A robot joint needs its output angle brought back through the hollow motor shaft to a sensor at the far end. The same part must shield the wires that pass through from the spinning shaft.

Zero is the seat face inside the output flange, and plus runs toward the sensor.

- Flange: bore Ø18 H7 from 0 to −5.05, open beyond. A thin M18 × 1 nut, 3 mm high, is available on that outer side.
- Motor shaft: bore Ø21 from 0.5 to 108.4, turning at up to 3,030 rpm.
- Magnet ring: bore 18, outside 34.5, 1.5 thick, lower face at 110.0. Its reader stands 0.5 mm above it.
- Wires: a loose set 4 mm across. A plastic bush of Ø14 lines the mouth on the output side.

The part carries no working torque. It must come out together with its magnet ring, without breaking a bond. The space is dry and closed.

The magnet ring, at 34.5 mm, cannot pass the 21 mm shaft bore. The axle therefore goes in from the sensor's side with its ring already bonded on, and is held from the output side.

It is a tube of 20 mm outside and 14 inside, turned from 6061-T6. That leaves 0.5 mm all round to the motor shaft and takes the bush directly in the bore.

At zero the outside steps down to 17.98 mm, a close slip fit in the flange. The nut on the M18 × 1 end draws this shoulder onto the seat, which squares up the long free end. The thread runs one pitch beyond the nut.

At the sensor's end a 17.92 mm neck leaves room for glue under the magnet ring, and its shoulder at 110.0 mm sets the ring's height. The overall length is 120.55 mm. Aluminium is enough, as the part carries no torque.

The model, in build123d:

```python
"""Large hollow axle. Z = 0 is the joint module's origin; the seat face in the output flange, zero in the brief, lies at z = -71.3. Plus runs toward the sensor in both."""

from build123d import *

LEAD, EDGE = 0.5, 0.3  # lead-in chamfer, broken edge
BOND = 0.08
SNUG = 0.016
LAND_H = 0.6
PIN_HEAD_H = 2.2
PIN_LIFT, PIN_CLEAR = 0.4, 0.7  # released, the head stands off the housing and off the brake ring
SPRING_FITTED = 7  # the pin's spring, with the brake released
LINING_T, LINING_FRICTION, SHIM_T = 0.5, 0.35, 0.5
NOSE_L = 5.5
HUB_H = 6
DISC_T = 1
MAGNET_T = 1.5
READER_H = 0.9
READER_GAP = (2.6, 0.5)
PLATE_T, BOARD_LIFT, BOARD_T = 2, 3, 1.6
CARRIER_T, CARRIER_BENDS = 0.8, (2, 1.6)  # the motor seal's drawn carrier: inner radii at its flange and at its floor
LOW_STANDOFF = 18
PRELOAD_H = 1


class Flange:
    """Sizes of a twist-in connection: hexagon screws in keyholes, which an open-ended spanner 4 thick reaches through a gap round the flange's waist."""

    def __init__(self, **sizes):
        self.__dict__.update(sizes)
        s = self
        s.land = s.rim_t + LAND_H
        s.flange_t = s.pilot_h + s.land
        s.link_grip = s.link_screw - s.washer_t - s.flange_t


class Module(Flange):
    """Sizes of a joint module. Z is its axis, with the output toward -Z and the cap toward +Z; the side port looks along +X."""

    def __init__(self, **sizes):
        super().__init__(**sizes)
        s = self
        s.r, s.port_r = s.d / 2, s.port_d / 2
        s.face_z, s.back_z, s.land_z = -s.out - s.pilot_h, -s.out + s.rim_t, -s.out + s.land
        s.end_z = s.land_z + s.spanner_gap
        s.cover_z = s.back_z + s.cover_w
        s.ring_z, s.brim_z = s.gear_z + s.spline_h, s.gear_z + s.gear_h
        s.seat_z = s.brim_z + CARRIER_T
        s.cam_z, s.collar_z = s.ring_z + 1, s.brim_z - CARRIER_BENDS[0]
        s.stack_z = s.seat_z + 0.5 + s.winding
        s.wall_z = s.stack_z + s.stack + s.winding + 1
        s.shaft_d, s.bearing_d, s.bearing_w = s.bearing_size
        s.floor_z = s.gear_z - s.bearing_w - PRELOAD_H
        s.pocket_z = s.floor_z - EDGE - s.front_seal[1]
        s.foot_z = s.pocket_z + 0.5
        s.nut_z = s.face_z - s.axle_boss
        s.tip_z = s.nut_z - s.axle_nut[1] - s.axle_pitch
        s.boss_z = s.wall_z + s.bearing_w + s.wall / 2
        s.clip_z = s.boss_z + 0.6
        s.star_z = s.clip_z + s.clip_t + s.thrust_t + LINING_T
        s.spring_z = s.star_z + s.star_t + LINING_T + s.thrust_t
        s.top_clip_z = s.spring_z + s.spring_h + SHIM_T
        s.slip = round(LINING_FRICTION * s.spring_force * (s.lining_d + s.shaft_d) / 2000, 2)  # N m, on both linings together
        s.hub_z = s.top_clip_z + s.clip_t + 0.3
        s.disc_z = s.hub_z + HUB_H
        s.board_z = s.disc_z + DISC_T + READER_GAP[0] + READER_H
        s.magnet_z = s.board_z - READER_H - READER_GAP[1] - MAGNET_T
        s.plate_z = s.board_z - BOARD_LIFT - PLATE_T
        s.post_z = s.plate_z - LOW_STANDOFF
        s.well_z = s.board_z + BOARD_T + s.top_standoff + s.cap_wall
        s.stroke = s.star_t + 1
        s.nose_z = s.plate_z + PLATE_T - NOSE_L
        s.guide_z = s.star_z - PIN_CLEAR - PIN_HEAD_H - PIN_LIFT
        s.pin_bore, s.pin_spot = s.pin_guide + SPRING_FITTED, s.pin_head + 1
        s.cam_seat_z = s.gear_z + 1 + s.cam_m
        s.out_seat_z = s.ring_z + s.out_grip - s.out_screw
        s.mouth = Pos(s.port, 0, 0) * Rot(0, 90, 0)  # the side port's seam, Z outward
        s.seam = Pos(0, 0, -s.out)  # the output's seam


M4_LINK = dict(m=4, link_af=7, link_head=2.8, washer_d=8, washer_t=0.8, keyhole=8.6, spanner_gap=5.2, link_torque=4)
LARGE = Module(
    name="Large", d=118, port_d=115, out=69.35, port=66.5, shoulder_z=-57.8, blend=(4, 38),
    rim_z=43.3, rim_slope=17, cap_top=73, cap_edge=11, cap_taper=3, cap_wall=2.4, cap_rib=20,
    flange_d=116.5, rim_t=2, cover_w=3.5, port_screw=(108, 8),
    # the connection between modules: ten M4 in twist-in slots
    **M4_LINK, links=10, link_circle=100, link_screw=12, twist=8, pilot_d=111, pilot_h=2, waist_d=88.4, neck_d=114, guide_d=3, guide_l=8,
    # hat-type strain wave gear of size 25 with its crossed roller bearing
    size=25, gear_d=110, gear_z=-59, gear_h=34, brim=3.3, spline_d=85, spline_h=10, cup_d=62.6, race_d=92,
    bolts=12, out_bolts=16, bolt_phase=15, fixed_circle=102, out_circle=77, fixed_screw=32, out_screw=25, out_grip=7.5, grease_r=26,
    cam_m=3, cam_circle=33.5, cam_screw=12, cam_bore=27,
    # lip seals on the output flange, on the shaft's collar and on its front end; the last two as (outside, width)
    seal_d=90, seal_w=8, collar_d=40, motor_seal=(47, 4), front_seal=(32, 4),
    # housing, motor and shaft
    wall=4, bulkhead=6.2, port_depth=37, post_r=49, pin_r=44, stator_d=76, stator_bore=46, stack=24, winding=4.5, rotor_bore=28,
    bearing="6805", bearing_size=(25, 37, 7), race_split=28.8, shaft_bore=21, flats=24,
    # the axle, its nut as (across flats, height) and the bush in its mouth as (bore, length, flange)
    axle_d=20, axle_bore=14, axle_m=18, axle_pitch=1, axle_boss=5, axle_nut=(22, 3), bush=(12, 7, 20), grommet_d=13, bundle=4,
    # brake, encoders and board
    clip_t=1.2, groove_d=23.9, shim_d=35, thrust_t=1.5, lining_d=36, star_t=2, lobe_root=9, lobe_fillet=8,
    pin_d=5, pin_head=10, pin_guide=17, pin_rib=4, pin_boss=10, solenoid=(13, 18), solenoid_force=(0.9, 2),  # N, warm: at the start of its stroke, and holding
    pin_spring=dict(wire=0.35, outer=4.5, active_coils=9, free_length=12),  # 0.48 N engaged, 1.2 N released
    spring_d=34, spring_t=0.6, spring_h=2, spring_force=200,
    hub_d=38, disc_d=50, magnet_d=34.5, pole_w=1.5, reader="iC-MU150", top_standoff=18, board_d=106, notch_r=46, tab_head=(9, 9),
    rated=87, peak=150, torque_constant=0.12, motor_amps=12, cover_finish="#2b2b2b plastic",
    grams=dict(flexspline=115, spline=185, generator=150, outer=415, inner=475, stator=540, rotor=185, solenoid=16))


def half_section(*points):
    """The section of a round piece, from (radius, z) corners; a third number chamfers that corner."""
    corners = []
    for before, here, after in zip(points[-1:] + points[:-1], points, points[1:] + points[:1]):
        at = Vector(*here[:2])
        corners += [at + (Vector(*other[:2]) - at).normalized() * here[2] for other in (before, after)] if len(here) > 2 else [at]
    return Face(Wire.make_polygon([(c.X, 0, c.Y) for c in corners]))


def turned(*points):
    with BuildPart() as piece:
        revolve(half_section(*points), Axis.Z)
    return piece.part


s = LARGE

r, bore, seat, neck, top = s.axle_d / 2, s.axle_bore / 2, (s.axle_m - SNUG) / 2, (s.axle_m - BOND) / 2, s.magnet_z + MAGNET_T

result = turned((bore, s.tip_z, EDGE), (seat, s.tip_z, LEAD), (seat, s.pocket_z), (r, s.pocket_z), (r, s.magnet_z), (neck, s.magnet_z),
              (neck, top, EDGE), (bore, top, LEAD))
```
